This wheel drives a mower's rubber track. The track has a 60 mm pitch and a band 15 mm thick, with its steel cords 13 mm out from the inner face. Its drive holes are 25 mm long and 22 mm wide, between two rows of horns 28 mm apart. The gearmotor's 25 mm shaft has an 8 × 7 × 45 mm key and a shoulder 25 mm inside the track's middle; an M16 nut clamps from outside, through a washer 30 mm across and 3 mm thick, just beyond 24 mm. One turn should move the track 660 mm. Peak torque is 138 N m, in grit, mud and slush. Two per machine, 1,200 a year.

660 mm a turn at a 60 mm pitch means 11 teeth. A root radius of 91 mm puts the cords at 104 mm, and tips at 106 mm just reach through the band. The teeth are 18 mm wide, so they have 2 mm on either side in the holes, and the 20 mm rim runs between the horns.

If one tooth takes all the pull, 1,330 N acts 13 mm above a root 21 mm thick: 13 MPa. The key is harder worked. It passes 11 kN, about 100 MPa on its straight flank, so the hub is 50 mm long; one as narrow as the rim would see over 180 MPa.

Sand-cast ductile iron gives teeth, 10 mm web and four lightening windows in one piece, with 2 to 4° of draft. Only the hub's faces, bore and keyway are machined.

The part in CadQuery (millimetres):

```python
"""Sprocket."""

import math
import cadquery as cq

TEETH = 11
ROOT_R = 91
TIP_R = 106
TOOTH_ROOT = 21
TOOTH_TIP = 12
SPROCKET_RIM, SPROCKET_WEB, SPROCKET_HUB, SPROCKET_HUB_WIDTH, WINDOW_PHASE = 20, 10, 50, 50, -10
WINDOW_R, WINDOW_SIDES = 68, [(31, -12), (80, -52), (80, 52), (31, 12)]
SHAFT = 25
KEY = (8, 7, 3.3)
DRAFT = 2  # degrees, on the castings


def rounded(corners):
    """A face with straight sides; a corner is (u, v), or (u, v, radius) where it is rounded."""
    points = [c[:2] for c in corners]
    face = cq.Sketch().polygon([*points, points[0]])
    for u, v, radius in (c for c in corners if len(c) == 3):
        face = face.vertices(cq.selectors.NearestToPointSelector((u, v, 0))).fillet(radius).reset()
    return face


def turned(corners):
    """A round piece, from its half section (radius, z) revolved about z."""
    return cq.Workplane("XZ").placeSketch(rounded(corners)).revolve(360, (0, 0, 0), (0, 1, 0))


def keyway(bore, key):
    """The section of a hub's keyway, along +x."""
    return rounded([(0, -key[0] / 2), (bore / 2 + key[2], -key[0] / 2), (bore / 2 + key[2], key[0] / 2), (0, key[0] / 2)])


def sprocket_casting(stock=0):
    """The sprocket as cast, with stock on the hub's faces."""
    lean = math.tan(math.radians(DRAFT))
    hub, end, rim, web = SPROCKET_HUB / 2, SPROCKET_HUB_WIDTH / 2 + stock, SPROCKET_RIM / 2, SPROCKET_WEB / 2
    half = [(0, end), (hub - (end - web) * lean, end), (hub, web, 4), (ROOT_R - 15, web, 3), (ROOT_R - 12, rim, 2), (ROOT_R - rim * lean, rim, 2)]
    flare = (TOOTH_ROOT - TOOTH_TIP) / 2 / (TIP_R - ROOT_R)
    foot = TOOTH_ROOT / 2 + 5 * flare
    tooth_face = rounded([(ROOT_R - 5, -foot), (TIP_R, -TOOTH_TIP / 2, 3), (TIP_R, TOOTH_TIP / 2, 3), (ROOT_R - 5, foot)])
    tooth = cq.Workplane("XY").placeSketch(tooth_face).extrude(rim - 1, both=True, taper=DRAFT)
    window_face = (
        cq.Sketch()
        .polygon([*WINDOW_SIDES, WINDOW_SIDES[0]])
        .circle(WINDOW_R, mode="i")
        .vertices("<X or >Y or <Y")
        .fillet(8)
        .reset()
    )
    window = cq.Workplane("XY").placeSketch(window_face).extrude(rim, both=True, taper=-2 * DRAFT)

    casting = turned([*half, (ROOT_R, 0), *[(r, -z, *rest) for r, z, *rest in half[::-1]]])
    for k in range(TEETH):
        casting = casting.union(tooth.rotate((0, 0, 0), (0, 0, 1), 360 * k / TEETH))
    for k in range(4):
        casting = casting.cut(window.rotate((0, 0, 0), (0, 0, 1), WINDOW_PHASE + 90 * k))
    return casting


def make_sprocket():
    end, bore = SPROCKET_HUB_WIDTH / 2, SHAFT / 2
    return (
        sprocket_casting()
        .cut(turned([(0, -end), (bore + 0.6, -end), (bore, 0.6 - end), (bore, end - 0.6), (bore + 0.6, end), (0, end)]))
        .cut(cq.Workplane("XY").placeSketch(keyway(SHAFT, KEY)).extrude(end, both=True))
    )


result = make_sprocket()
```
